- This is the hip joint of a walking model's leg. The whole leg rolls about one axis here, and the thigh lifts about another.
- Datum: the thigh's axis, horizontal and square to the leg's plane. A 4.8 mm cross axle turns here, held by two thigh cheeks whose inner faces are 8.2 mm apart.
- The roll axis lies in the leg's plane, horizontal and pointing outward, 6 mm above the datum. A 4.8 mm cross axle with 1.8 mm arms comes from the body along it. It must be gripped between 4 and 12 mm inboard of the datum, and turns with the hip.
- Motion: thigh 4 to 35° above horizontal, measured from the datum to the knee; roll up to 10° either way from upright; once a step.
- Load: up to 30 N along the thigh when a foot catches.
- Runs dry, indoors. Four a year.

Two axes at right angles, 8 mm apart along the leg and 6 mm in height, call for two short barrels joined by a neck. Only four are needed, so they are printed in resin.

The thigh's eye is 7.4 mm across and 7.8 mm long, which leaves 0.2 mm beside each cheek. Its hole is reamed to 4.9 mm, so that the cross axle turns freely. The other barrel is 7.8 mm across and just as long. Its cross-shaped hole is 0.08 mm tighter than the axle's arms, so the axle can't turn in the hip and the rolling takes place in the body's bearing.

The neck is 5.8 mm square. With the thigh at 35°, the 30 N pass 9.5 mm from the middle of the roll barrel, so it bears at most 285 N mm, about 9 MPa. It is slimmer than both barrels and so stays clear of the thigh's cheeks.

The part in build123d (millimetres):

```python
"""Post hip. The origin is the middle of the thigh's eye, whose axis lies along z; x points outward and y up."""

import functools
from collections import namedtuple
from build123d import *

PITCH = 8
BEAM_W, BEAM_T = 7.4, 7.8
GAP = 0.1  # each piece stays this far inside its module
HOLE = 4.9
RECESS, RECESS_DEPTH, LEAD_IN = 5.8, 0.7, 0.3  # the recess has a sloping floor, which leads a pin in
CATCH = 3.0  # from the middle of a side hole to the wall behind which a pin's beads spring out
AXLE = 4.8
AXLE_ARM = 1.8
AXLE_GRIP, CROSS_FLARE = 0.08, 0.3
CROSS_GRIP = {"cross": AXLE_GRIP, "gear cross": AXLE_GRIP, "light cross": 0.05}  # thin rings bear less
POST_HIP_REACH, STRUT_HIP_REACH = (1, 0.75), (0.25, 1)  # modules out and down from a hip's socket to its eye
X = Vector(1, 0, 0)
Z = Vector(0, 0, 1)
Bore = namedtuple("Bore", "kind plane")


def hole(kind, x, y, z=0, mouth=Z, across=None):
    across = across or (X if abs(mouth.Z) > 0.9 else Z)
    return Bore(kind, Plane((x * PITCH, y * PITCH, z * PITCH), x_dir=across, z_dir=mouth))


def cross_section(grow):
    with BuildSketch() as section:
        Rectangle(2 * AXLE, AXLE_ARM + grow)
        Rectangle(AXLE_ARM + grow, 2 * AXLE)
        Circle((AXLE + grow) / 2, mode=Mode.INTERSECT)
    return section.sketch


@functools.cache
def hole_shape(kind):
    floor = BEAM_T / 2 - RECESS_DEPTH
    mouth = [(HOLE / 2, floor - LEAD_IN), (RECESS / 2, floor), (RECESS / 2, PITCH / 2), (0, PITCH / 2)]
    far_end = {"pin": [(r, -z) for r, z in mouth[::-1]], "side": [(0, -CATCH - GAP), (HOLE / 2, -CATCH - GAP)]}
    with BuildPart() as tool:
        if kind in far_end:
            with BuildSketch(Plane.XZ):
                Polygon(*far_end[kind], *mouth, align=None)
            revolve(axis=Axis.Z)
        elif kind == "socket":
            extrude(cross_section(-AXLE_GRIP).moved(Pos(0, 0, -PITCH / 2)), amount=PITCH)
        else:
            extrude(cross_section(-CROSS_GRIP[kind]), amount=PITCH / 2, both=True)
        for side in (-1, 1) if kind == "gear cross" else ():
            throat, mouth = cross_section(-2 * GAP), cross_section(2 * CROSS_FLARE)
            loft([throat.moved(Pos(0, 0, side * (PITCH / 2 - 2 * CROSS_FLARE))).face(), mouth.moved(Pos(0, 0, side * PITCH / 2)).face()], ruled=True)
    return tool.part.solid()


def bores(holes):
    return [hole_shape(h.kind).moved(h.plane.location) for h in holes]


NECK = 5.8
POST_HIP_HOLES, STRUT_HIP_HOLES = ([hole("pin", 0, 0), hole("cross", -out, drop, mouth=X)] for out, drop in (POST_HIP_REACH, STRUT_HIP_REACH))
holes = POST_HIP_HOLES

cuts, socket = bores(holes), holes[1].plane.origin
with BuildPart() as part:
    Cylinder(BEAM_W / 2, BEAM_T)
    with BuildSketch():
        SlotCenterPoint(socket / 2, socket, NECK)
    extrude(amount=NECK / 2, both=True)
    with Locations(socket):
        Cylinder(BEAM_T / 2, BEAM_T, rotation=(0, 90, 0))
    add(cuts, mode=Mode.SUBTRACT)

result = part.part
```
